- Frame plate under the arms of an eight-rotor racing drone. It locates four arm pairs and carries the nose equipment and, 5 mm below it, a battery deck.
- Datum: centre of the craft, x forward.
- Arms, 12 mm wide, are measured from (±15.25, ±15.25). They reach 10 mm inward from there and run outward at 54 degrees to the x axis. Each is held by M3 screws at 0 and 14 mm along it, and located by 3 mm m6 dowels at -6.5 and +6.5 mm.
- Camera cage: M3 screws at (72, ±13).
- Video unit: M2 screws, 20 x 20 mm pattern centred at (52.5, 0). It needs cooling air from below.
- Battery deck: M3 screws from below at (±32, ±10), driven with one tool and nobody holding their upper ends.
- Worst load: 284 N, up or down, 90 mm along one arm.
- Outdoor use, dust and grass.
- 100 a year.

The plate is flat and every interface is a hole, so I laser-cut it from 6061-T6 sheet and anodise it; 100 a year would not repay a press tool.

Thickness is 2.5 mm, which is also the length of seat that each dowel gets. The dowel holes are reamed to 2.98 mm for a press fit. The battery deck's screws must go in with one tool, so four 4.25 mm holes, +0.08/-0, take clinch nuts. An M3 clinch nut's shank may measure 4.22 mm, so a 4.2 mm hole would be 0.02 mm too small to let it in. All other holes are clearance: 3.3 mm for M3 and 2.4 mm for M2.

The outline follows the load. Four lobes, 14 mm wide, run 20 mm out under the arms, 6 mm past their outer screws, so that the arms are backed beyond the clamp. Between the lobes the plate draws in to a waist. The nose is 35 mm wide and ends 5 mm ahead of the cage screws; the tail stops 6 mm behind the rear deck screws.

Two 14 x 12 mm windows let air through, one at the centre and one under the video unit.

CAD program (build123d, mm):

```python
"""Bottom plate."""

from math import cos, radians, sin
from build123d import *

M2, M25, M3, M5 = 2, 2.5, 3, 5
CLEAR = {M2: 2.4, M25: 2.7, M3: 3.3, M5: 5.3}
PRESS_NUT_HOLE = 4.25  # +0.08/-0, for an M3 clinch nut
STACK = 30.5
ARM_ANGLE = 54
ARM_SCREW = 14
DOWEL_S = 6.5
DOWEL_HOLE = 2.98
BOTTOM_T = 2.5
BODY_W = 37
NOSE = 77
WAIST = 22
CENTRE_END = 32
LOBE_S, LOBE_T = 20, 7
RAIL_Y = 13
DECK_END = 37
DECK_SCREW_X = 32
DECK_SCREW_Y = 10
CORNERS = {"front right": (1, -1), "front left": (1, 1), "rear left": (-1, 1), "rear right": (-1, -1)}
CAGE_FRONT_SCREW = 72
VIDEO_X = 52.5
VIDEO_HOLES = 20


def arm_point(s, t=0, corner=(1, 1)):
    a = radians(ARM_ANGLE)
    return corner[0] * (STACK / 2 + s * cos(a) - t * sin(a)), corner[1] * (STACK / 2 + s * sin(a) + t * cos(a))


def both_sides(*points):
    return [(x, side * y) for x, y in points for side in (-1, 1)]


def symmetric(half):
    """The corners of one side, followed by their mirror images."""
    return half + [(x, -y, r) for x, y, r in reversed(half)]


def rounded(corners):
    """A polygon of (x, y, corner radius)."""
    with BuildSketch() as outline:
        Polygon(*[c[:2] for c in corners], align=None)
        for x, y, r in corners:
            if r:
                fillet(outline.vertices().sort_by_distance((x, y, 0))[0], r)
    return outline.sketch


STACK_HOLES = [arm_point(0, 0, c) for c in CORNERS.values()]
ARM_HOLES = [arm_point(ARM_SCREW, 0, c) for c in CORNERS.values()]
DOWELS = [arm_point(s, 0, c) for c in CORNERS.values() for s in (-DOWEL_S, DOWEL_S)]
DECK_HOLES = both_sides((DECK_SCREW_X, DECK_SCREW_Y), (-DECK_SCREW_X, DECK_SCREW_Y))
VIDEO_SCREWS = both_sides((VIDEO_X - VIDEO_HOLES / 2, VIDEO_HOLES / 2), (VIDEO_X + VIDEO_HOLES / 2, VIDEO_HOLES / 2))
CAGE_FEET = both_sides((CAGE_FRONT_SCREW, RAIL_Y))
FRONT_LOBE = [(*arm_point(LOBE_S, -LOBE_T), 4), (*arm_point(LOBE_S, LOBE_T), 5), (arm_point(3, LOBE_T)[0], WAIST, 6)]
LOBES = FRONT_LOBE + [(-x, y, r) for x, y, r in reversed(FRONT_LOBE)]

half = [(NOSE, BODY_W / 2 - 1, 4.5), (CENTRE_END - 1, BODY_W / 2 - 1, 5), *LOBES, (-DECK_END - 1, DECK_SCREW_Y + 4, 5)]
with BuildPart() as plate:
    with BuildSketch():
        add(rounded(symmetric(half)))
        with Locations((0, 0), (VIDEO_X, 0)):
            RectangleRounded(14, 12, 4, mode=Mode.SUBTRACT)  # air windows
    extrude(amount=BOTTOM_T)
    for places, d in ((STACK_HOLES + ARM_HOLES + CAGE_FEET, CLEAR[M3]), (DECK_HOLES, PRESS_NUT_HOLE), (VIDEO_SCREWS, CLEAR[M2]), (DOWELS, DOWEL_HOLE)):
        with Locations(*places):
            Hole(d / 2)

result = plate.part
```
